The steel frame of an enclosed laboratory robot has two side rails along its top, left and right. At the rear nothing yet holds them apart. This part does.

- The side rails' facing sides are 980 mm apart, and the rails are 40 mm high.
- A sheet back cover lies on the frame's rear plane and ends level with the rails' top. It needs backing there.
- Cables to the roof pass 29 mm in front of the rear plane, so the space from 0 to 29 mm is free.
- The roof frame begins just above the rails.
- When the moving bridge runs into its springy stop, it pushes the frame sideways with about 350 N on average and 700 N at the peak.
- One per machine, 150 a year.

Only 29 mm is free in depth, while the full 40 mm of the side rails is available in height. Rectangular tube, 40 x 20 x 2 mm, stands upright in that space. Its back is flush with the rear plane, where it backs the cover's top edge, and 9 mm remains between it and the cables.

The push acts along the tube. Over 214 mm² its peak of 700 N is about 3.3 MPa, and a 980 mm strut of this section would buckle only at some 29 kN. Stiff corners matter more than section: at 40 mm the tube's ends match the side rails' height and can be welded over all of it.

S235 suits the steel frame. The tube is sawn square, without holes.

CAD program (FreeCAD, mm):

```python
"""Top rear rail. The frame's rear plane is at Y = 403, with its front toward -Y; the side rails reach from Z = 888 to 928."""

import FreeCAD as App
import Part
from FreeCAD import Vector

TOWER_TOP = 888
RAIL_TOP = 928
REAR_TOWER_Y = (303, 403)
TOP_RAIL_X = (490, 530)


def prism(ys, zs, span, r):
    """A bar along X with its long edges rounded to r."""
    length = span[1] - span[0]
    bar = Part.makeBox(length, ys[1] - ys[0], zs[1] - zs[0], Vector(span[0], ys[0], zs[0]))
    return bar.makeFillet(r, [e for e in bar.Edges if e.BoundBox.XLength > length / 2])


def tube(ys, zs, span, wall, r=4):
    outer = prism(ys, zs, span, r)
    inner = prism((ys[0] + wall, ys[1] - wall), (zs[0] + wall, zs[1] - wall), span, r - wall)
    return outer.cut(inner)


def make_top_rear_rail():
    return tube((REAR_TOWER_Y[1] - 20, REAR_TOWER_Y[1]), (TOWER_TOP, RAIL_TOP), (-TOP_RAIL_X[0], TOP_RAIL_X[0]), 2)


result = make_top_rear_rail()
Part.show(result)
```
